Four motor seats of a moulded nylon quadcopter, at x, y = ±30.05 mm from its centre, must be held level and in place by one part lying on top of them. M2 x 6 screws, 4.5 mm to either side of each motor axis in x, pass through it and the 2 mm seat and should enter the motor by 2 mm. From 2.1 mm outward of each axis in y, a spring foot with a straight edge 4.5 mm long stands on the seat and needs to be kept from turning. Plugs reach to 0.4 mm under the seats' top plane, and the motors' turning 1.5 mm shafts to 0.26 mm; a circuit board hangs 4.7 mm above it, with parts 1.3 mm deep on its underside within x = ±6.5 mm and y = 14 to 41 mm, and sinks by 1.5 mm, and rubber stops 6 mm across are stuck on 30 mm from the centre along the diagonals. A smaller board, 26 mm in x by 11 mm in y, with its two corners nearest the centre cut off by 3 mm, hangs 2.2 mm above the same plane about x = 0, y = -23.75 mm and sinks as far, to 0.7 mm. Each motor lifts with 1.5 N. Yearly need: 1,000.

The screws settle the thickness: 6 mm less 2 for the seat and 2 for the motor leaves 2 mm. That also stays below the larger board, which sinks to 3.2 mm; the parts on its underside sink to 1.9 mm and the smaller board to 0.7 mm, past the plate's top, and each needs a gap in it. With plugs close underneath, nothing may hang down, so the part is a flat plate, laser-cut from 7075-T6, tumbled and anodised.

With a single hub, the shortest tie between four seats is a cross along the diagonals. Its arms are 6.5 mm wide, enough for the 6 mm stops, and the smaller board sinks between two of them, 2.6 mm clear of each. The parts under the larger board sink between the opposite two, at least 2 mm clear. A slot of 16.5 x 2.5 mm in each arm saves weight and leaves 4 mm of metal. There, 1.5 N on a 32.5 mm lever gives 49 / 2.67 = 18 MPa, which is little for this alloy.

Each end widens to a 4.8 mm bar across the motor for its two screws. A straight notch 2 mm outward of the axis lies 0.1 mm from the spring's foot and keeps it from turning. The inside corners between arms, hub and ends have a 1.5 mm radius against cracks. A 9 mm window opens the centre, and a 2 mm eye over each motor axis keeps clear of the shaft's end.

The part in FreeCAD (millimetres):

```python
"""Brace."""

import math
import FreeCAD as App
import Part
from FreeCAD import Vector

DIAGONAL = 85
HALF = DIAGONAL / 2 / math.sqrt(2)
CORNERS = [(-1, 1), (-1, -1), (1, -1), (1, 1)]  # rotors 1 to 4: rear right, front right, front left, rear left
AXES = [(sx * HALF, sy * HALF) for sx, sy in CORNERS]
M2_CLEAR = 2.2
MOTOR_PCD = 9  # 11xx motor face: 4 x M2 on a 9 mm circle
BRACE_T, BRACE_W, BRACE_END, BRACE_HUB, BRACE_WINDOW, BRACE_EYE = 2, 6.5, 4.8, 15, 9, 2
BRACE_SLOT, BRACE_SLOT_R = (16.5, 2.5), 17  # saves weight
DAMPER_TOE = 2.1
DAMPER_BOSS = 5
INNER_R = 1.5  # inside corners of the outline

ORIGIN = Vector(0, 0, 0)
Z = Vector(0, 0, 1)


def slot(centres, width):
    """A slot along x, centred on the origin, as thick as the brace."""
    c, r = centres / 2, width / 2
    edges = [
        Part.LineSegment(Vector(-c, -r, 0), Vector(c, -r, 0)).toShape(),
        Part.Arc(Vector(c, -r, 0), Vector(c + r, 0, 0), Vector(c, r, 0)).toShape(),
        Part.LineSegment(Vector(c, r, 0), Vector(-c, r, 0)).toShape(),
        Part.Arc(Vector(-c, r, 0), Vector(-c - r, 0, 0), Vector(-c, -r, 0)).toShape(),
    ]
    return Part.Face(Part.Wire(edges)).extrude(Vector(0, 0, BRACE_T))


def round_inside_corners(shape, radius):
    """Fillets each sharp inside corner of the outline; they all lie on the sides of the arms."""
    side = BRACE_W / math.sqrt(2)  # | |x| - |y| | along the sides of the arms
    corners = []
    for e in shape.Edges:
        c = e.CenterOfMass
        upright = abs(c.z - BRACE_T / 2) < 1e-4
        if upright and abs(abs(abs(c.x) - abs(c.y)) - side) < 1e-3:
            corners.append(e)
    return shape.makeFillet(radius, corners)


BRACE_SCREWS = [(x + s * MOTOR_PCD / 2, y) for x, y in AXES for s in (-1, 1)]
DAMPER_FEET = [App.Placement(Vector(x, y, 0), App.Rotation(Z, 0 if y > 0 else 180)) for x, y in AXES]  # +y points outward, to the spring's foot

arm = Part.makeBox(DIAGONAL, BRACE_W, BRACE_T, Vector(-DIAGONAL / 2, -BRACE_W / 2, 0))
hub = Part.makeCylinder(BRACE_HUB / 2, BRACE_T).rotated(ORIGIN, Z, 45)  # seam inside an arm
end = slot(MOTOR_PCD, BRACE_END)

brace = hub.multiFuse(
    [arm.rotated(ORIGIN, Z, turn) for turn in (45, -45)]
    + [end.translated(Vector(x, y, 0)) for x, y in AXES]
).removeSplitter()
brace = round_inside_corners(brace, INNER_R)

cuts = [Part.makeCylinder(BRACE_WINDOW / 2, BRACE_T)]

length, width = BRACE_SLOT
lightening = slot(length - width, width).translated(Vector(BRACE_SLOT_R, 0, 0))
cuts += [lightening.rotated(ORIGIN, Z, angle) for angle in (45, 135, 225, 315)]

# a notch keeps each spring's foot from turning
notch = Part.makeBox(DAMPER_BOSS, 1, BRACE_T, Vector(-DAMPER_BOSS / 2, DAMPER_TOE - 0.1, 0))
cuts += [notch.transformed(p.toMatrix()) for p in DAMPER_FEET]

cuts += [Part.makeCylinder(BRACE_EYE / 2, BRACE_T, Vector(x, y, 0)) for x, y in AXES]
cuts += [Part.makeCylinder(M2_CLEAR / 2, BRACE_T, Vector(x, y, 0)) for x, y in BRACE_SCREWS]

result = brace.cut(cuts)
Part.show(result)
```
